A slide with a robot arm hangs from two profile rails under a welded carriage. This part is the seat of the rear rail.

It is welded under a box girder 1,760 mm long, 100 wide, with 8 mm walls. The rail's seating plane lies 15 mm below the girder's underside and must be level with the front rail's. Measured from the girder's middle:
- rail: 34 wide, 1,640 long, on the centre line, with 21 M8 × 30 screws every 80 mm from −800 to +800, which reach 13 mm beyond the rail;
- end stops: feet from 824 to 870 mm on both sides, 70 wide, each with two M12 screws at 838 mm, 20 mm either side of the centre line.

The slide itself lines this rail up sideways during assembly. The rail is pulled down with up to 15 kN, shared by two blocks 628 mm apart. A stop takes 4 kN lengthwise. Ten a year.

Welding a long bar under a girder pulls it out of flat, so the seat has to be made afterwards. I start from an S355 flat, 80 × 18 mm, sawn to 1,740 mm so that it ends flush with the stops' feet. After welding, 3 mm are milled off in the same set-up as the front seat. That leaves 15 mm and puts both rails in one plane.

There is no shoulder. The slide finds the rail's line, and a second fixed edge would fight the front one.

The 15 mm take the M8 screws' 13 mm with some to spare. All 21 threads and the four M12 go right through. With 7.5 kN on a block that spans at least one screw, even a single M8 holds it. The bar is 80 mm wide under a 100 mm girder, and carries the 70 mm feet fully.

CAD program (build123d, mm):

```python
"""Rear rail pad. x counts from the girder's middle; the girder's centre line lies at y = -400, its underside at z = 528. The rail's seat faces down, to -z."""

import math
from dataclasses import dataclass, replace
from functools import cache
from build123d import *

CROSS_TRAVEL = 400
STOCK = 3
METRIC = {3: (0.5, 3.4, 5.5, 2.5, 6.5), 4: (0.7, 4.5, 7, 3, 8), 5: (0.8, 5.5, 8.5, 4, 10), 6: (1, 6.6, 10, 5, 11), 8: (1.25, 9, 13, 6, 15),
          10: (1.5, 11, 16, 8, 18), 12: (1.75, 13.5, 18, 10, 20), 16: (2, 17.5, 24, 14, 28), 20: (2.5, 22, 30, 17, 36)}
CUT = Mode.SUBTRACT
UNIT = {"X": Vector(1, 0, 0), "Y": Vector(0, 1, 0), "Z": Vector(0, 0, 1)}


def sign(way):
    return -1 if way[0] == "-" else 1


def toward(way):
    return UNIT[way[-1]] * sign(way)


def point(way, level, at=(0, 0)):
    """The point at that level along an axis; at holds the two other coordinates, in the order x, y, z."""
    xyz = list(at)
    xyz.insert("XYZ".index(way[-1]), level)
    return Vector(*xyz)


def across(axis, level):
    return Plane({"X": Plane.YZ, "Y": Plane.XZ, "Z": Plane.XY}[axis[-1]].offset(-level if axis[-1] == "Y" else level).location)


def aimed(way, level, at=(0, 0), turn=0):
    """Places a piece with its own z along way."""
    return Plane(point(way, level, at), UNIT["Y" if way[-1] == "X" else "X"], toward(way)).location * Rot(0, 0, turn)


def polar(radius, angle, at=(0, 0)):
    return at[0] + radius * math.cos(math.radians(angle)), at[1] + radius * math.sin(math.radians(angle))


def ring(pcd, count, at=(0, 0), start=None):
    start = 180 / count if start is None else start
    return tuple(polar(pcd / 2, start + 360 * k / count, at) for k in range(count))


def grid(us, vs):
    return tuple((u, v) for u in us for v in vs)


def centred(size):
    return -size / 2, size / 2


def oblong(u0, u1, v0, v1, r=0):
    return (u0 + r, v0 + r, r), (u1 - r, v0 + r, r), (u1 - r, v1 - r, r), (u0 + r, v1 - r, r)


def outline(rounds, inset=0):
    """A face bounded by arcs (u, v, radius) and their tangents, anticlockwise. No radius: a sharp corner; a negative one: hollow."""
    rounds = [(Vector(c[0], c[1]), (c[2] if len(c) > 2 else 0) - inset) for c in rounds]
    if len(rounds) == 1:
        return Face(Wire.make_circle(rounds[0][1], Plane(rounds[0][0])))
    normals = [math.atan2((b - a).Y, (b - a).X) - math.acos((ra - rb) / (b - a).length) for (a, ra), (b, rb) in zip(rounds, rounds[1:] + rounds[:1])]
    edges = []
    for k, (centre, r) in enumerate(rounds):
        rim = lambda angle, c=centre, radius=r: c + Vector(math.cos(angle), math.sin(angle)) * radius
        sweep = (normals[k] - normals[k - 1]) % math.tau - (math.tau if r < 0 else 0)
        if r:
            edges.append(Edge.make_three_point_arc(rim(normals[k - 1]), rim(normals[k - 1] + sweep / 2), rim(normals[k])))
        edges.append(Edge.make_line(rim(normals[k]), rim(normals[k], *rounds[(k + 1) % len(rounds)])))
    return Face(Wire(edges))


def prism(rounds, axis, start, end, inset=0, draft=0, edge=0):
    """An outline carried along an axis. With draft it narrows toward the end, whose edge may be rounded."""
    with BuildPart() as body:
        first = across(axis, start) * outline(rounds, inset)
        if draft:
            loft([first, across(axis, end) * outline(rounds, inset + abs(end - start) * math.tan(math.radians(draft)))], ruled=True)
        else:
            extrude(first, end - start, dir=UNIT[axis[-1]])
        if edge:
            fillet(body.faces().sort_by(Axis((0, 0, 0), UNIT[axis[-1]] * (end - start)))[-1].edges(), edge)
    return body.part


def drum(d, axis, start, end, at=(0, 0), edge=0):
    return prism([(*at, d / 2)], axis, start, end, edge=edge)


def block(x, y, z):
    return Solid.make_box(x[1] - x[0], y[1] - y[0], z[1] - z[0], Plane((x[0], y[0], z[0])))


def revolved(profile, axis="Z", at=(0, 0)):
    """A closed profile of (diameter, level), turned about an axis."""
    with BuildPart() as body:
        revolve(Face(Wire.make_polygon([point(axis, level, (at[0] + d / 2, at[1])) for d, level in profile])), Axis(point(axis, 0, at), UNIT[axis[-1]]))
    return body.part


@dataclass(frozen=True)
class Facing:
    name: str
    way: str
    level: float
    span: tuple
    depth: float = STOCK

    def cuts(self):
        return [prism(oblong(*self.span), self.way, self.level, self.level + sign(self.way) * (self.depth + 1))]


@dataclass(frozen=True)
class Seat:
    """A round face, recess or bore with its floor at level. cored: what is open already; lead: the chamfer of a bore that fits; spigot: what stays in its middle."""
    name: str
    way: str
    level: float
    d: float
    depth: float = STOCK + 0.5
    at: tuple = (0, 0)
    cored: float = 0
    lead: float = 0
    spigot: float = 0

    def cuts(self):
        up = lambda h: self.level + sign(self.way) * h
        mouth = [(self.d, up(self.depth - self.lead)), (self.d + 2 * self.lead, up(self.depth))] if self.lead else [(self.d, up(self.depth))]
        return [revolved([(self.spigot, up(0)), (self.d, up(0)), *mouth, (self.spigot, up(self.depth))], self.way, self.at)]


@dataclass(frozen=True)
class BackFace:
    """A ring face on the far side of a flange, from the diameter d in to a neck."""
    name: str
    way: str
    level: float
    d: float
    neck: float
    width: float = 8

    def cuts(self):
        far = self.level - sign(self.way) * self.width
        return [revolved([(self.neck, self.level), (self.d, self.level), (self.d, far), (self.neck, far)], self.way)]


@dataclass(frozen=True)
class Groove:
    """A retaining ring's groove in the shaft or bore d."""
    axis: str
    d: float
    floor: float
    start: float
    end: float

    def cuts(self):
        mouth = self.d + math.copysign(0.1, self.d - self.floor)
        return [revolved([(mouth, self.start), (self.floor, self.start), (self.floor, self.end), (mouth, self.end)], self.axis)]


@dataclass(frozen=True)
class Pocket:
    name: str
    way: str
    level: float
    span: tuple
    r: float
    depth: float

    def cuts(self):
        return [prism(list(dict.fromkeys(oblong(*self.span, self.r))), self.way, self.level, self.level + sign(self.way) * self.depth)]


@dataclass(frozen=True)
class Holes:
    """Holes with their mouths at level. kind: drill, tap, ream or spot (a spot face); sunk: a counterbore's diameter and depth; lead: the mouth's chamfer."""
    name: str
    way: str
    level: float
    spots: tuple
    d: float
    depth: float
    kind: str = "drill"
    through: bool = False
    sunk: tuple = ()
    lead: float = 0

    @property
    def drill(self):
        return round(self.d - 0.2 * (self.kind == "ream"), 2) if self.kind != "tap" else round(self.d - METRIC[self.d][0] + 0.001, 1)

    @property
    def drilled(self):
        return self.depth + (0.5 if self.through else 2 * METRIC[self.d][0] if self.kind == "tap" else 1.5 * (self.kind == "ream"))

    def cuts(self):
        mouth = [(self.sunk[0], 0), (self.sunk[0], -self.sunk[1]), (self.d, -self.sunk[1])] if self.sunk else [(self.d + 2 * self.lead, 0), *[(self.d, -self.lead)] * bool(self.lead)]
        pilot = [(self.d, -self.depth), (self.drill, -self.depth)] if self.drill != self.d else []
        end = [(self.d, -self.drilled), (0, -self.drilled)] if self.through else [*pilot, (self.drill, -self.drilled), (0, -self.drilled - 0.3 * self.drill * (self.drill < 12))]
        hole = revolved([(0, 0), *mouth, *end])
        return [aimed(self.way, self.level, at) * hole for at in self.spots]

    def threads(self):
        ends = lambda at: {"from": point(self.way, self.level, at), "to": point(self.way, self.level - sign(self.way) * self.depth, at)}
        return [dict(male=False, d=self.d, pitch=METRIC[self.d][0], **ends(at)) for at in self.spots]


def machine(*features):
    """Cuts features from the part that is being built."""
    for kind in (Facing, Pocket, Seat, BackFace, Groove, Holes):
        if cuts := [cut for feature in features if isinstance(feature, kind) for cut in feature.cuts()]:
            add(cuts, mode=CUT)


@cache
def make_screw(m, length, standard="ISO4762"):
    head, key = METRIC[m][2:4]
    with BuildPart() as screw:
        add(revolved([(0, -length), (m - 1, -length), (m, 0.5 - length), (m, 0), (0, 0)]))
        if standard == "ISO4017":
            add(prism(ring(1.5 * m / math.cos(math.pi / 6), 6), "Z", 0, 0.625 * m))
        else:
            top = {"ISO4762": m, "ISO7380": 0.55 * m, "ISO4026": 0}[standard]
            if standard == "ISO4762":
                add(revolved([(0, 0), (head, 0), (head, 0.9 * m), (head - 0.2 * m, m), (0, m)]))
            if standard == "ISO7380":
                add(drum(1.75 * m, "Z", 0, top, edge=0.45 * m))
            add(prism(ring(key * (1.155 if standard == "ISO4762" else 0.8), 6), "Z", top - 0.5 * m, top), mode=CUT)
    return screw.part


FASTENERS = {}  # name: standard, length and the places of its copies


def fitted(name, standard, length, places, shape):
    FASTENERS.setdefault(name, (standard, length, []))[2].extend(places)
    return [place * shape for place in places]


@dataclass(frozen=True)
class Screws:
    """A set of screws. level: the mouth of the tapped holes; way: toward the heads; grip: what they clamp."""
    name: str
    m: int
    length: int
    way: str
    level: float
    spots: tuple
    grip: float
    standard: str = "ISO4762"

    def tapped(self, through=0):
        return Holes(self.name, self.way, self.level, self.spots, self.m, through or self.length - self.grip + 2 * METRIC[self.m][0], "tap", bool(through))

    def ported(self, depth):
        """A plug's thread, and the grease way that goes on from it."""
        return Holes("Grease way", self.way, self.level, self.spots, self.tapped().drill, depth, through=True), self.tapped()

    def passing(self, sunk=0):
        mouth = self.level + sign(self.way) * (self.grip + sunk)
        return Holes(self.name, self.way, mouth, self.spots, METRIC[self.m][1], self.grip + sunk, through=True, sunk=(METRIC[self.m][4], sunk) if sunk else ())

    def on(self, *frames):
        places = [frame * aimed(self.way, self.level + sign(self.way) * self.grip, at) for frame in frames for at in self.spots]
        return fitted(self.name, f"{self.standard} M{self.m}x{self.length}", self.length, places, make_screw(self.m, self.length, self.standard))


GIRDER_Y = 400
GIRDER_TOP = 708
GIRDER_HIGH = 180
GIRDER_LENGTH = 1760
GIRDER_UNDER = GIRDER_TOP - GIRDER_HIGH


def bar(x, y, z, *features, edge=0):
    with BuildPart() as piece:
        add(block(x, y, z))
        if edge:
            chamfer(piece.edges(), edge)
        machine(*features)
    return piece.part


RAIL_TOP = GIRDER_UNDER - 15
BLOCK_X = 314
RISER_LENGTH = 100
DATUM_HIGH = 5
RAIL_SCREWS = Screws("Rail screw", 8, 30, "-Z", RAIL_TOP, grid(range(-800, 801, 80), (-GIRDER_Y,)), 17)
RACK_Y = (-500, -460)
CROSS_BUFFER = 60
CROSS_STOP = (46, 70, 116)
CROSS_STOP_X = BLOCK_X + RISER_LENGTH / 2 + CROSS_TRAVEL + CROSS_BUFFER
CROSS_STOP_SCREWS = Screws("Cross stop screw", 12, 130, "-Z", 0, grid((14,), (-20, 20)), CROSS_STOP[2])
RAIL_PAD, REAR_RAIL_PAD = ((centred(GIRDER_LENGTH - 20), (front, -360), (RAIL_TOP - stock, GIRDER_UNDER)) for front, stock in ((RACK_Y[0], DATUM_HIGH), (-440, STOCK)))
REAR_RAIL_FACE = Facing("Rail face", "-Z", RAIL_TOP, REAR_RAIL_PAD[0] + REAR_RAIL_PAD[1])
RAIL_PAD_CUTS = (RAIL_SCREWS.tapped(15),
                 replace(CROSS_STOP_SCREWS, level=RAIL_TOP, spots=tuple((side * (CROSS_STOP_X + x), y - GIRDER_Y) for side in (-1, 1) for x, y in CROSS_STOP_SCREWS.spots)).tapped(15))

result = bar(*REAR_RAIL_PAD, REAR_RAIL_FACE, *RAIL_PAD_CUTS)
```
